- Passes a push from a pin, at the top of a gauge's housing, to a small switch lower down.
- Datum: the housing's axis; depths are from its top face.
- Hole in the top: 2 mm across at (9.8, 4.2), wall 1.8 mm.
- Switch stem: 2 × 1.2 mm, its tip at (3, 4.05), 26 mm down; it moves 0.2 mm at 1.6 N.
- Board: from y = 0.8 to 2.4, with a slot 1.2 mm wide at x = 9.7 that ends 29.2 mm down, and an opening above it for entry from behind.
- Free passage: between the socket's side at x = 8.1 and the housing's inside radius of 12.4 mm.
- A fingertip must not work it, a hard push must not crush the switch, and it must not fall out in any attitude.
- Up to 70 °C in use. 5,000 a year.

The push has to travel 26 mm down and 7 mm sideways. An upright bar, 2.4 × 2.8 mm, goes down past the socket, and a finger 1.2 mm thick reaches over to the stem. The finger gives about 17 N/mm, so it bends 0.1 mm at 1.6 N. I estimate that the switch closes after 0.45 mm.

At the bar's foot a shoe 4 mm long straddles the board on a 1 mm tongue. After 0.7 mm the tongue meets the slot's end, which takes any harder push.

The 1.6 mm tip lies 0.4 mm below the top and has a dimple for the pin. The bar's shoulder, 0.7 mm under the top wall, keeps the plunger in.

Polycarbonate stays stiff at 70 °C, where acetal would lose too much of the stroke. The part is moulded upright, with 0.6° of draft on its bar and shoe.

The part in FreeCAD (millimetres):

```python
"""Zero plunger. Pushed with a pin. Its shoe runs captive in the board's slot, whose end takes a hard push: bar and finger
flex, and give the switch only about 4 N. The origin is on the gauge's axis at PLUNGER_Z."""

import math

import FreeCAD as App
import Part
from FreeCAD import Vector

EDGE = 0.3
TOP_Z = 100
SHELL_R = 14.2
BUTTON_X = 9.8
BUTTON_Y = 4.2
BUTTON_D = 1.6
DIMPLE_D = 0.8
WALL = 1.8
DRAFT = 0.6
PLAY = 0.1
BOARD_T = 1.6
BOARD_Y = 0.8
FACE_Y = BOARD_Y + BOARD_T
SWITCH_X = 3
SWITCH_Z = 72
STEM_TIP = 2
PLUNGER_Z = 75.5
PLUNGER_LIFT = 0.7
PLUNGER_SUNK = 0.4
BAR_X, BAR_Y, BAR_W, BAR_T, FINGER_W, FINGER_T = 9.7, 3.1, 2.4, 2.8, 2.8, 1.2
SHOE_L, TONGUE_W, HEEL_T = 4, 1, 1


def drafted_bar(y, depth, height):
    """A bar of width BAR_W from z = 0 to height, its sides drawn in by DRAFT."""
    wires = []
    for z in (0, height):
        inset = abs(z) * math.tan(math.radians(DRAFT))
        x0, x1 = BAR_X - BAR_W / 2 + inset, BAR_X + BAR_W / 2 - inset
        y0, y1 = y + inset, y + depth - inset
        wires.append(Part.makePolygon([
            Vector(x0, y0, z), Vector(x1, y0, z), Vector(x1, y1, z), Vector(x0, y1, z), Vector(x0, y0, z)]))
    return Part.makeLoft(wires, True, True)


heel_y = BOARD_Y - PLAY - HEEL_T

bar_l = TOP_Z - WALL - PLUNGER_LIFT - PLUNGER_Z
bar_r = SHELL_R - WALL - 4 * PLAY
bar = drafted_bar(BAR_Y, BAR_T, bar_l).common(
    Part.makeCone(bar_r, bar_r - bar_l * math.tan(math.radians(DRAFT)), bar_l))

heel = drafted_bar(heel_y, HEEL_T, -SHOE_L)
shoe = drafted_bar(FACE_Y + PLAY, BAR_W, -SHOE_L)

tongue_y = BOARD_Y - BOARD_T / 2
high = TONGUE_W / 2
low = high - SHOE_L * math.tan(math.radians(DRAFT))
tongue = Part.Face(Part.makePolygon([
    Vector(BAR_X - low, tongue_y, -SHOE_L),
    Vector(BAR_X + low, tongue_y, -SHOE_L),
    Vector(BAR_X + high, tongue_y, 0),
    Vector(BAR_X - high, tongue_y, 0),
    Vector(BAR_X - low, tongue_y, -SHOE_L),
])).extrude(Vector(0, 2 * BOARD_T, 0))
tongue = tongue.makeFillet(0.4, [
    e for e in tongue.Edges if e.CenterOfMass.z < -SHOE_L + 0.01 and e.Length > BOARD_T])

finger = Part.makeBox(BAR_X - SWITCH_X + FINGER_T / 2, FINGER_W, FINGER_T,
                      Vector(SWITCH_X - FINGER_T / 2, BAR_Y, -FINGER_T))
tip_l = PLUNGER_Z - SWITCH_Z - STEM_TIP
tip = Part.makeBox(FINGER_T, FINGER_W, tip_l, Vector(SWITCH_X - FINGER_T / 2, BAR_Y, -tip_l))

button_z = TOP_Z - PLUNGER_SUNK - PLUNGER_Z
button_l = WALL + PLUNGER_LIFT
button = Part.makeCylinder(BUTTON_D / 2, button_l, Vector(BUTTON_X, BUTTON_Y, button_z - button_l))
button = button.makeFillet(EDGE, [e for e in button.Edges if e.CenterOfMass.z > button_z - 0.01])
button = button.cut(Part.makeCone(0.1, DIMPLE_D / 2, EDGE, Vector(BUTTON_X, BUTTON_Y, button_z - EDGE)))

plunger = bar.multiFuse([heel, shoe, tongue, finger, tip, button]).removeSplitter()

result = plunger
Part.show(result)
```
